The back section of a waist belt needs a filling between its 0.5 mm lining and its 1 mm outer cloth. It should cushion the wearer's loins and keep the stiffeners in place.

Datum: the spine, at the belt's reference height. Lining and outer cloth run to seams 188 mm either side. Their edges lie 54 mm above and 58 below the datum at the spine, and 56 above and 53 below at the seams. A binding tape closes the upper and lower edges.

- Four upright stiffeners, 84 × 12 × 2 mm with round ends, stand 59 and 76 mm either side of the spine, centred 2 mm below the datum.
- Beyond each seam comes an elastic panel, 2 mm thick, whose end reaches 10 mm inside the seam between the same two cloths.
- A foam pad, 176 mm long, 96 high and 3 thick, is sewn to the inside of the lining, between the stiffeners and the wearer. It is centred on the spine, 2 mm below the datum.

Strap guides pull on this section with up to 99 N each, but their stitches go through both cloths, which take the load. The belt gets sweaty and is washed. 2,000 a year.

Since the two cloths carry the guides' pull, the filling only has to cushion and space them. Closed-cell foam does that and soaks up little sweat.

It is 2 mm thick, the same as the stiffeners and the ends of the elastic panels. Lining and outer cloth therefore lie level from one seam to the other. When the belt is drawn tight, the foam gives and the stiffeners don't; the 3 mm pad inside the lining then cushions their edges.

The foam stops 178 mm from the spine on each side, 10 short of the seams, where the elastic panels take its place. Above and below it follows the cloths' edges, so that the binding catches all three layers.

Four slots, 84.5 by 12.5 mm with round ends, take the stiffeners with 0.5 mm of play. Between the two slots of a pair 4.5 mm of foam remains, room for a row of stitches that parts the pockets. A steel-rule die cuts outline and slots in one stroke, so their positions don't depend on the sewer.

CAD program (CadQuery, mm):

```python
"""Belt core, drawn as worn, bent round the body; the sketch "pattern" is its flat cut.
The brief's datum lies at (0, 90, 365), in the middle of the foam's thickness. z is up, the wearer faces -y, and the wearer's left is +x."""

import math
import cadquery as cq

SEAM_ALLOWANCE = 10
BELT_FOAM = 2
WAIST_Z, LOIN_Y = 365, 90
FLANK_X, FLANK_TILT, FLANK_RADIUS = 133, math.radians(6), 44
BELT_HALF = [(150, 54, 900), (441, 72, 38), (445, -10, 38), (160, -58, 700)]
BACK_SEAM = 188
STAY_LENGTH, STAY_WIDTH, STAY_PLAY, STAY_V, POCKET_MARGIN = 84, 12, 0.5, -2, 2.5
POCKET_U, POCKET_WIDTH = 67.5, STAY_WIDTH + 2 * POCKET_MARGIN  # a twin pocket on each side, outboard of the guide's tab
STAY_PLACES = [side * POCKET_U + k * POCKET_WIDTH / 2 for side in (-1, 1) for k in (-1, 1)]

end = BACK_SEAM - SEAM_ALLOWANCE
cos, sin = math.cos(FLANK_TILT), math.sin(FLANK_TILT)

# The bend from loin to flank: x of this frame runs ahead into the bend, z along its axis
frame = cq.Plane(origin=(0, 0, WAIST_Z), xDir=(cos, 0, sin), normal=(-sin, 0, cos))
bend_start = FLANK_X * cos - FLANK_RADIUS
bend_width = FLANK_RADIUS * math.pi / 2
bend_end = bend_start + bend_width
axis_y = LOIN_Y - FLANK_RADIUS


class BeltEdge:
    """A long edge of the belt: level at the back, then an upward arc at its corner."""

    def __init__(self, corner, beyond):
        u, self.v, self.radius = corner
        self.turn = math.atan2(beyond[1] - self.v, beyond[0] - u)
        self.arc_start = u - self.radius * math.tan(self.turn / 2)

    def on_arc(self, turn):
        return (
            self.arc_start + self.radius * math.sin(turn),
            self.v + self.radius * (1 - math.cos(turn)),
        )

    def walls(self):
        """The cut edge in the bend, square to the cloth, and a little longer than the bend."""
        first = (bend_start - self.v * sin) / cos
        centre = self.arc_start * cos + (self.v + self.radius) * sin
        last = FLANK_TILT + math.asin((bend_end - centre) / self.radius)
        level = [(first + (self.arc_start - first) * i / 24, self.v) for i in range(-1, 25)]
        arc = [self.on_arc(last * i / 24) for i in range(26)]
        return [
            cq.Face.makeRuledSurface(seam(spots, FLANK_RADIUS - 3), seam(spots, FLANK_RADIUS + 3))
            for spots in (level, arc)
        ]


def seam(spots, radius):
    """A line of the pattern as it lies in the bend, at a radius from its axis."""
    points = []
    for u, v in spots:
        angle = (u * cos + v * sin - bend_start) / FLANK_RADIUS
        points.append(
            frame.toWorldCoords(
                (
                    bend_start + radius * math.sin(angle),
                    axis_y + radius * math.cos(angle),
                    v * cos - u * sin,
                )
            )
        )
    return cq.Edge.makeSpline(points, parameters=[float(i) for i in range(len(points))])


top = BeltEdge(BELT_HALF[0], BELT_HALF[1])
bottom = BeltEdge(BELT_HALF[3], BELT_HALF[2])
bottom_turn = math.asin((end - bottom.arc_start) / bottom.radius)
top_end = top.v + (end - BELT_HALF[0][0]) * math.tan(top.turn)

pattern = (
    cq.Workplane("XZ", origin=(0, LOIN_Y + BELT_FOAM / 2, WAIST_Z))
    .moveTo(0, bottom.v)
    .lineTo(bottom.arc_start, bottom.v)
    .threePointArc(bottom.on_arc(bottom_turn / 2), bottom.on_arc(bottom_turn))
    .lineTo(end, top_end)
    .lineTo(*top.on_arc(top.turn))
    .threePointArc(top.on_arc(top.turn / 2), (top.arc_start, top.v))
    .lineTo(0, top.v)
    .mirrorY()
    .pushPoints([(u, STAY_V) for u in STAY_PLACES])
    .slot2D(STAY_LENGTH + STAY_PLAY, STAY_WIDTH + STAY_PLAY, 90)
)
flat = pattern.extrude(BELT_FOAM)

# The flat loin, between the two bends
before_bend = (
    cq.Workplane(frame).moveTo(bend_start - 150, LOIN_Y).rect(300, 10).extrude(150, both=True)
)
loin = flat.intersect(before_bend).intersect(before_bend.mirror("YZ"))

# The flat flank, slid back by the width of the bend and turned round its axis
past_bend = (
    cq.Workplane(frame).moveTo(bend_end + 50, LOIN_Y).rect(100, 10).extrude(150, both=True)
)
flank = (
    flat.intersect(past_bend)
    .translate(frame.xDir * -bend_width)
    .rotate(
        frame.toWorldCoords((bend_start, axis_y, 0)),
        frame.toWorldCoords((bend_start, axis_y, 1)),
        -90,
    )
)

# The bend, a quarter of a tube that is trimmed along the belt's edges
inner, outer = FLANK_RADIUS - BELT_FOAM / 2, FLANK_RADIUS + BELT_FOAM / 2
diagonal = math.sqrt(0.5)
tube = (
    cq.Workplane(frame)
    .moveTo(bend_start, axis_y + inner)
    .lineTo(bend_start, axis_y + outer)
    .threePointArc(
        (bend_start + outer * diagonal, axis_y + outer * diagonal),
        (bend_start + outer, axis_y),
    )
    .lineTo(bend_start + inner, axis_y)
    .threePointArc(
        (bend_start + inner * diagonal, axis_y + inner * diagonal),
        (bend_start, axis_y + inner),
    )
    .close()
    .extrude(100, both=True)
)
middle = frame.toWorldCoords(
    (bend_start + FLANK_RADIUS * diagonal, axis_y + FLANK_RADIUS * diagonal, -14)
)
trimmed = tube.val().split(*top.walls(), *bottom.walls())
bend = cq.Workplane(obj=min(trimmed.Solids(), key=lambda s: (s.Center() - middle).Length))

side = bend.union(flank)
result = loin.union(side).union(side.mirror("YZ"))
```
